- At a robot's elbow a plate swings on a fixed Ø70 shaft. This part closes the shaft side of the plate's hub and carries the seal.
- Datum: the hub's end face. The hub has a Ø95 bore and six M8 threads on Ø128.
- The outer ring of a tapered roller bearing lies 7.5 mm below the face and must be held there. It rests on a spacer, which is faced at assembly so that this part nips the outer ring. Only its rim outside Ø91 may be touched.
- Seal: standard lip seal 70 × 85 × 7 mm, pressed in from the bearing's side.
- In front of the hub, 23 mm are free before the arm's screw heads. The shaft stays Ø70 for the first 13 mm, then flares to Ø124 at 31 mm.
- Movement: 126° of slow swing. Grease inside, flour dust outside.
- Quantity: 150 a year.

The ring does two jobs at one face: it retains the bearing and houses the seal. It is turned from C45 tube, which wastes little metal on the large opening, and then drilled.

A Ø94.96 spigot, 7.5 mm long, presses on the outer ring. Inside it the bore is Ø91, so the bearing's cage runs free.

The Ø85 seat for the seal sits mostly within the flange, which keeps the assembly short. The seal goes in from the bearing's side against a 3 mm lip. That lip opens to Ø74, 2 mm clear of the shaft all round, and shields the rubber from dust. A cone of 20°, 1 mm long, leads the seal in from Ø85.7 to Ø85, and a flat step joins it to the Ø91 bore. A single cone from Ø91 to Ø85 in the same 1 mm would be too blunt: it would stand 72° from the axis, where 15 to 30° are needed.

The flange is Ø146 and 10 mm thick, with six 9 mm holes for M8 screws. With the screws' heads it takes 18 of the free 23 mm.

CAD program (OpenSCAD, mm):

```openscad
// Elbow seal ring.

$fn = 180;

clear = 9;  // M8 cover screws
slip = 0.04;

// bearing 32012 to ISO 355
outside = 95;
width = 23;
cup = 17.5;
front = 91;
shank = 70;
seal = 85;
cover = 146;
circle_d = 128;

cover_thick = 10;
cone_sunk = 2;
seal_width = 7;
eps = 0.01;

cover_spigot = cone_sunk + width - cup;

function xy(p) = [p[0], p[1]];
function toward(a, b, size) = a + (b - a) * size / norm(b - a);

// A turned profile [radius, z] or [radius, z, chamfer] as plain points.
function broken(profile) =
    let (n = len(profile))
    [for (i = [0 : n - 1])
        let (
            here = xy(profile[i]),
            before = xy(profile[(i + n - 1) % n]),
            after = xy(profile[(i + 1) % n]),
            size = len(profile[i]) > 2 ? profile[i][2] : 0
        )
        each size > 0
            ? [toward(here, before, size), toward(here, after, size)]
            : [here]
    ];

// The spigot that clamps a bearing's cup, and the flange.
r = (outside - slip) / 2;
cover_rim = [
    [front / 2, -cover_spigot],
    [r, -cover_spigot, 0.3],
    [r, 0],
    [cover / 2, 0, 0.5],
    [cover / 2, cover_thick, 1]
];

// A cone of 20 degrees, 1 long, leads the seal into its seat.
lip = shank / 2 + 2;
mouth = seal / 2 + tan(20);
seal_ring_profile = [
    [lip, seal_width],
    [seal / 2, seal_width],
    [seal / 2, -0.5],
    [mouth, -1.5],
    [front / 2, -1.5],
    each cover_rim,
    [lip, cover_thick, 0.5]
];

module cover_holes() {
    for (k = [0 : 5])
        rotate([0, 0, 30 + 60 * k])
            translate([circle_d / 2, 0, -eps])
                cylinder(d = clear, h = cover_thick + 2 * eps);
}

difference() {
    rotate_extrude()
        polygon(broken(seal_ring_profile));
    cover_holes();
}
```
